Nine M12 x 45 cap screws of grade 12.9 hold a robot's wrist gear to the end wall of its cast aluminium forearm, and friction in that joint carries up to 3,000 N m. Each screw is tightened to about 65 kN, which its 18 mm head would press into the aluminium. Design what goes under the heads. The screws stand on a 112 mm circle, the first 20° from the joint's dowel and the rest every 40°. The wall is 23 mm thick with 13.5 mm holes; its milled face is 142 mm across, round a 66 mm opening. At least 16 mm of thread must still engage in the gear. It is fitted through a 144 mm mouth, and 400 are needed yearly.

Directly under a head there are only 111 mm² of aluminium round the hole, so 65 kN would press with 585 MPa and the preload would creep away. A steel layer has to spread it.

One ring does this for all nine screws and can't be left out under one of them, as a loose washer can. It is laser-cut from 4.76 mm S355, tumbled and zinc plated. At 45° through that thickness the load spreads to roughly 440 mm², or about 150 MPa.

The ring runs from 84 to 138 mm, which leaves 13 to 14 mm on each side of the screw circle for the spread. It stays inside the 142 mm face and passes the mouth. The holes are 13.5 mm, like those in the wall. The screws keep 45 − 23 − 4.8 = 17 mm of thread in the gear.

The model, in FreeCAD:

```python
"""A5 clamp ring."""

import math
import FreeCAD as App
import Part
from FreeCAD import Vector

CLEAR = {3: 3.4, 4: 4.5, 5: 5.5, 6: 6.6, 8: 9, 10: 11, 12: 13.5, 16: 17.5, 24: 25}
HUB_SCREWS = (9, 12, 112, 45)
RING = 4.76
CLAMP_RING = (84, 138)  # under the A5 carrier's screws


def polar(radius, angle):
    return radius * math.cos(math.radians(angle)), radius * math.sin(math.radians(angle))


def ring_of(count, circle, start=0):
    return [polar(circle / 2, start + 360 * k / count) for k in range(count)]


def hub_points():
    count, _, circle, _ = HUB_SCREWS
    return ring_of(count, circle, 180 / count)


ring = Part.makeCylinder(CLAMP_RING[1] / 2, RING)
ring = ring.cut(Part.makeCylinder(CLAMP_RING[0] / 2, RING))
for x, y in hub_points():
    ring = ring.cut(Part.makeCylinder(CLEAR[HUB_SCREWS[1]] / 2, RING, Vector(x, y, 0)))

result = ring
Part.show(result)
```
